One part must hold a boat's stern tube, shaft seal, thrust bearing and motor in line. Distances run forward from the tube's end face.
- Stern tube: 14 mm pilot, 10 mm long, then M16 × 1.5 for 17 mm.
- On the shaft, which is 8 mm across at the seal: lip seal 16 × 7 mm at 13 to 20; a loose 22 mm spacer ring at 20 to 25, relieved to 20.5 mm outside from 21.2 on, with six 2 mm drain holes there; ball bearing 22 × 7 mm at 25 to 32, kept by a 1 mm bore circlip.
- Shaft collar, 12 mm, at 32 to 40, its screw at 36. Coupling, 20 mm, at 42 to 72, its shaft-side screw at 47. Both screws are tightened from above.
- Motor face at 78: 22 mm pilot, two M5 screws 45 mm apart. They also clamp a 2 mm plate, bored 32.5 mm, at 71 to 73, which ties the drive to the hull.
- Behind the seal: a grease chamber with M6 nipple and M6 relief valve. Water that passes the seal must drain before the bearing.
- Thrust about 45 N both ways; torque 1.2 N m.
- Damp bilge; 24 a year.

Alignment decides this part, so it is one turned piece of 6061. Seal, bearing and motor seats are cut in a single chucking. Bearing and motor pilot share one 22 mm bore, so they can't be out of line with each other. The tube's socket opens at the other end and needs a second chucking, trued to that bore and to the motor face.

The tube's thread only pulls; a 14 mm bore beyond it does the centring, and the tube seats on that bore's floor. At 20 mm the bore steps from 16 to 22 mm. The spacer ring lands on this step and carries astern thrust, while the circlip groove carries thrust ahead.

The body is 32 mm across, with a 58 × 5 mm flange for the motor screws. A window milled from 34.5 to 64 mm, open above a line 5 mm over the axis, brings circlip, collar screw and coupling screw within reach. A snap-on plastic guard must cover it before the motor runs, as the coupling turns just beneath. Nipple and valve enter the chamber 6 mm ahead of the tube's end. A 2.5 mm weep hole opens downward at the spacer ring.

The model, in CadQuery:

```python
"""Seal housing. It holds stern tube, seal, bearing and motor in line.

z runs forward from the housing's aft face, 26 mm aft of the tube's end face; y is up.
TUBE_ENDS, WINDOW_ENDS, MOTOR_FACE and the names in _AT count from the propeller, which puts the tube's end face at 392.
The retainer is the spacer ring.
"""

import cadquery as cq

CLEAR = {3: 3.4, 4: 4.5, 5: 5.5, 6: 6.6, 8: 9}  # clearance holes by thread
TUBE_D = 16
TUBE_BORE = 10
TUBE_ENDS = (16, 392)
TUBE_PILOT = 14
HOUSING_NOSE, HOUSING_NOSE_L, HOUSING_D, HOUSING_FLANGE, HOUSING_FLANGE_T = 26, 22, 32, 58, 5
HOUSING_SOCKET, SOCKET_THREAD, SOCKET_CORE = 26, 17, 20  # depths of floor, thread and core hole
NIPPLE_AT, NIPPLE_D, WEEP_D = 398, 6, 2.5  # the relief valve stands beside the nipple; what passes the seal drains aft of the bearing
SEAL_D, SEAL_W = 16, 7
RETAINER_L = 5
RETAINER_WEB = 1.2
BEARING_D = 22
BEARING_W = 7
BEARING_AT = 417
CIRCLIP_GROOVE = 23
CIRCLIP_SLOT = 1.1
WINDOW_ENDS, WINDOW_SILL = (426.5, 456), 5  # the housing is open above: circlip, collar and coupling are in sight and in reach
MOTOR_FACE = 470
MOTOR_SCREWS = 45
HOUSING_AT = TUBE_ENDS[1] - HOUSING_SOCKET
HOUSING_L = MOTOR_FACE - HOUSING_AT
RETAINER_AT = BEARING_AT - RETAINER_L
SEAL_AT = RETAINER_AT - SEAL_W
WEEP_AT = BEARING_AT - (RETAINER_L - RETAINER_WEB) / 2


def turned(*outline):
    """A solid of revolution about z from (radius, z) corners."""
    return cq.Workplane("XZ").polyline(outline).close().revolve(360, (0, 0, 0), (0, 1, 0))


nose, body, rim, back = HOUSING_NOSE / 2, HOUSING_D / 2, HOUSING_FLANGE / 2, HOUSING_L - HOUSING_FLANGE_T
seal, retainer, bearing = (s - HOUSING_AT for s in (SEAL_AT, RETAINER_AT, BEARING_AT))
housing = turned((0, 0), (nose - 0.5, 0), (nose, 0.5), (nose, HOUSING_NOSE_L), (body, HOUSING_NOSE_L + body - nose), (body, back), (rim, back), (rim, HOUSING_L), (0, HOUSING_L))
for d, depth in ((TUBE_D, SOCKET_THREAD), (TUBE_D - 1.5, SOCKET_CORE), (TUBE_PILOT, HOUSING_SOCKET), (TUBE_BORE, HOUSING_L)):  # M16 x 1.5 for the stern tube
    housing = housing.cut(cq.Workplane("XY").circle(d / 2).extrude(depth))
housing = (
    housing.faces(">Z").workplane(origin=(0, 0, HOUSING_L))
    .cboreHole(SEAL_D, BEARING_D, HOUSING_L - retainer, HOUSING_L - seal)
)
for z, d in ((retainer, SEAL_D), (HOUSING_L, BEARING_D)):
    housing = housing.edges("%CIRCLE").filter(
        lambda e: abs(e.Center().z - z) < 0.1 and abs(e.radius() - d / 2) < 0.01
    ).chamfer(0.5)
housing = housing.cut(
    cq.Workplane("XY", origin=(0, 0, bearing + BEARING_W)).circle(CIRCLIP_GROOVE / 2).extrude(CIRCLIP_SLOT)
)
for s, d, plane in ((NIPPLE_AT, NIPPLE_D, "ZX"), (NIPPLE_AT, NIPPLE_D, "YZ"), (WEEP_AT, WEEP_D, "XZ")):  # nipple, relief valve, weep
    housing = housing.cut(cq.Workplane(plane, origin=(0, 0, s - HOUSING_AT)).circle(d / 2).extrude(HOUSING_D))
housing = housing.cut(
    cq.Workplane("XY", origin=(0, WINDOW_SILL, WINDOW_ENDS[0] - HOUSING_AT))
    .box(HOUSING_D, body, WINDOW_ENDS[1] - WINDOW_ENDS[0], centered=(True, False, False))
)
housing = (
    housing.faces(">Z").workplane(origin=(0, 0, HOUSING_L))
    .rarray(MOTOR_SCREWS, 1, 2, 1)
    .hole(CLEAR[5], HOUSING_FLANGE_T)
)

result = housing
```
